Design the retainer for the plain end of a pin that joins a cylinder rod to a grapple tine. The pin's other end has a head.

- The pin ends in a pocket in the tine's side: 73 mm in diameter, 10 mm deep, with a flat 30.5 mm from the axis and R6 corners. The pin's bore opens to 52 mm at its floor.
- The pin is 49.8 mm in diameter, stands 0.5 mm above the pocket's floor, and has an M12 thread 28 mm deep in its end.
- The pin must keep its 0.5 mm of end float and must not come out. Axial forces are only those of rubbing and knocks.
- Trunks slide over this face, so nothing may stand more than 2 mm out of the pocket.
- It comes off for cylinder changes, after years in water.

240 a year.

The cap rests on the pin's end and not on the pocket's floor, so tightening it keeps the 0.5 mm of float. It overlaps the floor by 10 mm round the bore, and by 4 mm at the flat, which holds the pin in.

It is laser cut from 10 mm S355: Ø72 with a flat 30 mm from the axis, 0.5 mm smaller than the pocket all round, except at the flat's two sharp corners, which clear the pocket's R6 by 0.23 mm. The flat keeps it from turning when the screw is tightened or a seized one is broken loose.

At 10 mm thick it stands only 0.5 mm out of the pocket. One central M12 countersunk screw holds it. The 90° sink, 26.9 mm wide, is 6.7 mm deep and leaves 3.3 mm of straight hole below, so the head lies flush and trunks slide past. With the cap off, the pin can be driven out toward its head.

With the screw out, the cap stands only 0.5 mm proud, in a 0.5 mm gap that rust and silt will fill, and a plain one would have nothing to pull it by. So it has two M6 threads right through, drilled and tapped 31 mm to either side of the axis on a line parallel to the flat. Two screws there, 25 mm long and threaded to the head, press on the pocket's floor, 2 mm outside the 52 mm bore mouth, and jack the cap out; until then grease fills the threads.

The model, in build123d:

```python
"""Knee cap."""

from build123d import *

HEAD_T = 10
HEAD_CORNER = 6
KNEE_HEAD = (72, 30)
M12_CLEAR = 13.5
M12_SINK = 26.9
M6 = 6
JACK_PITCH = 62  # the jacking screws press on the pocket's floor, outside the bore's mouth


def head_outline(head, grow=0):
    """A pin's head, its cap and their pockets: round, with a flat toward +y."""
    d, flat = head
    with BuildSketch(mode=Mode.PRIVATE) as outline:
        Circle(d / 2 + grow)
        with Locations((0, flat + grow + d / 2)):
            Rectangle(d, d, mode=Mode.SUBTRACT)
        if grow:
            fillet(outline.vertices().group_by(Axis.Y)[-1], HEAD_CORNER)
    return outline.sketch


head = KNEE_HEAD

with BuildPart() as cap:
    extrude(head_outline(head), amount=HEAD_T)
    with Locations((0, 0, HEAD_T)):
        CounterSinkHole(M12_CLEAR / 2, M12_SINK / 2, counter_sink_angle=90)
    with GridLocations(JACK_PITCH, 0, 2, 1):
        Hole(M6 / 2)  # tapped, to jack the cap out

result = cap.part
```
